- Carries a stepper motor's rotor and drives a clamped coupling or pulley.
- Datum: mounting face; positions run rearward.
- Outside: round, 8 mm, out to −21. Load 75 N across at −20, 15 N along, 1.9 N m.
- Two ball bearings, bore 8, at 0.5–7.5 and 65.5–72.5. Their inner rings, 12.5 across, must be located by the shaft alone; the shields beside them stand still. The front bearing goes on over the output end.
- Four steel cores and two ring magnets fill 12.9–60.9 and go on from the rear. Core holes are 11.97, with a tongue 3.02 wide and 1 high that sets their angle; magnet holes are 12.4.
- The shaft must not carry the magnets' flux past them.
- The rotor is ground on the shaft's bearing places; magnetic pull adds up to 310 N at mid-rotor.
- The cover's floor begins at 74.
- 100,000 a year.

The flux rules out plain steel, so I turn the shaft from stainless 303. The journals are ground to 8.005 for a press fit. The output end is 7.99, so the front bearing slides over it and grips only at its place.

A 13.5 collar separates front bearing and cores. Its 1 mm chamfer leaves an 11.5 face, which touches the inner ring but not the shield. The rear bearing stops on a second shoulder at 65.5.

The core seat is 12, knurled, and grips the 11.97 holes. Behind it lies a land of 11.9, where a core still slides. There its tongue finds the keyway, flared to 3.6 at the mouth, before pressing starts. The keyway is 3 wide and 1.2 deep, so the tongue never bottoms.

Grinding run-outs of 7.6 are the weak sections. At the front one, side load and magnetic pull give 2,240 N mm over 43 mm³, or 52 N/mm², which 303 bears easily.

The part in build123d (millimetres):

```python
"""Shaft. Both bearings stop on its shoulders, so the cores' length has no part in the preload."""

from math import radians, tan
from build123d import *

FRONT_L = 10.5
LEAD_IN = 0.3
SHEET_T = 0.5
STATOR_SHEETS = 108
CORE_SHEETS = 21
KEY_W = 3
ROTOR_FREE = 0.6  # air between the front cover's centring ring and the cores; 1.8 is free between them and the rear cover's ring, and the spring washer behind the rear bearing lets the shaft go back only 0.7
MAGNET_T = 3
BEARING_W = 7
WAVE_H = 1
SHIM_T = 0.5
SPIGOT_H = 1.8
FRONT_SEAT_DEPTH = 10
REAR_SEAT_DEPTH = 9.5
SHAFT_D, SHAFT_OUT, SHAFT_CHAMFER = 7.99, 21, 0.5  # 8 g6: the front bearing slides over it to its journal
JOURNAL_D = 8.005  # k5
COLLAR_D, COLLAR_CHAMFER = 13.5, 1
CORE_SEAT_D = 12
GUIDE_D = 11.9  # behind the seat: a core slides on here and finds the keyway before it is pressed
KEYWAY_DEPTH, KEYWAY_FLARE = 1.2, 2
RUN_OUT_D, RUN_OUT_W, CENTRE_DEPTH = 7.6, 0.9, 2.2  # for grinding and turning
STACK_L = STATOR_SHEETS * SHEET_T
STACK_END = FRONT_L + STACK_L
CORE_L = CORE_SHEETS * SHEET_T
ROTOR_L = 4 * CORE_L + 2 * MAGNET_T
ROTOR_START = FRONT_L + SPIGOT_H + ROTOR_FREE
ROTOR_END = ROTOR_START + ROTOR_L
FRONT_BEARING = FRONT_L - FRONT_SEAT_DEPTH
SHIM_AT = STACK_END + REAR_SEAT_DEPTH - SHIM_T
REAR_BEARING = SHIM_AT - WAVE_H - BEARING_W
JOURNAL_START = FRONT_BEARING - 0.5
COLLAR_AT = FRONT_BEARING + BEARING_W
CORE_SEAT_END = ROTOR_END + 0.5
SHAFT_END = REAR_BEARING + BEARING_W + SHAFT_CHAMFER


def slope(depth, angle):
    return depth * tan(radians(angle))


def keyway():
    """Clocks the four cores. Its mouth flares at the rear shoulder, and its round end lies in the collar."""
    floor = Plane((0, CORE_SEAT_D / 2 - KEYWAY_DEPTH, 0), x_dir=(-1, 0, 0), z_dir=(0, 1, 0))
    half, flare = KEY_W / 2, REAR_BEARING - KEYWAY_FLARE
    with BuildPart() as groove:
        with BuildSketch(floor):
            Polygon((-half, ROTOR_START), (half, ROTOR_START), (half, flare), (half + LEAD_IN, REAR_BEARING),
                    (-half - LEAD_IN, REAR_BEARING), (-half, flare), align=None)
            with Locations((0, ROTOR_START)):
                Circle(half)
        extrude(amount=COLLAR_D / 2)
    return groove.part


steps = [(SHAFT_D, -SHAFT_OUT, JOURNAL_START), (JOURNAL_D, JOURNAL_START, COLLAR_AT - RUN_OUT_W), (RUN_OUT_D, COLLAR_AT - RUN_OUT_W, COLLAR_AT),
         (COLLAR_D, COLLAR_AT, ROTOR_START), (CORE_SEAT_D, ROTOR_START, CORE_SEAT_END), (GUIDE_D, CORE_SEAT_END, REAR_BEARING),
         (RUN_OUT_D, REAR_BEARING, REAR_BEARING + RUN_OUT_W), (JOURNAL_D, REAR_BEARING + RUN_OUT_W, SHAFT_END)]
with BuildPart() as shaft:
    with BuildSketch(Plane.XZ) as section:
        Polygon((0, -SHAFT_OUT), *[(d / 2, z) for d, *ends in steps for z in ends],
                (slope(CENTRE_DEPTH, 30), SHAFT_END), (0, SHAFT_END - CENTRE_DEPTH), align=None)
        corners = [(SHAFT_D / 2, -SHAFT_OUT), (GUIDE_D / 2, REAR_BEARING), (JOURNAL_D / 2, SHAFT_END)]
        chamfer([section.vertices().sort_by_distance(corner)[0] for corner in corners], SHAFT_CHAMFER)
        chamfer(section.vertices().sort_by_distance((COLLAR_D / 2, COLLAR_AT))[0], COLLAR_CHAMFER)
    revolve(axis=Axis.Z)
    add(keyway(), mode=Mode.SUBTRACT)

result = shaft.part
```
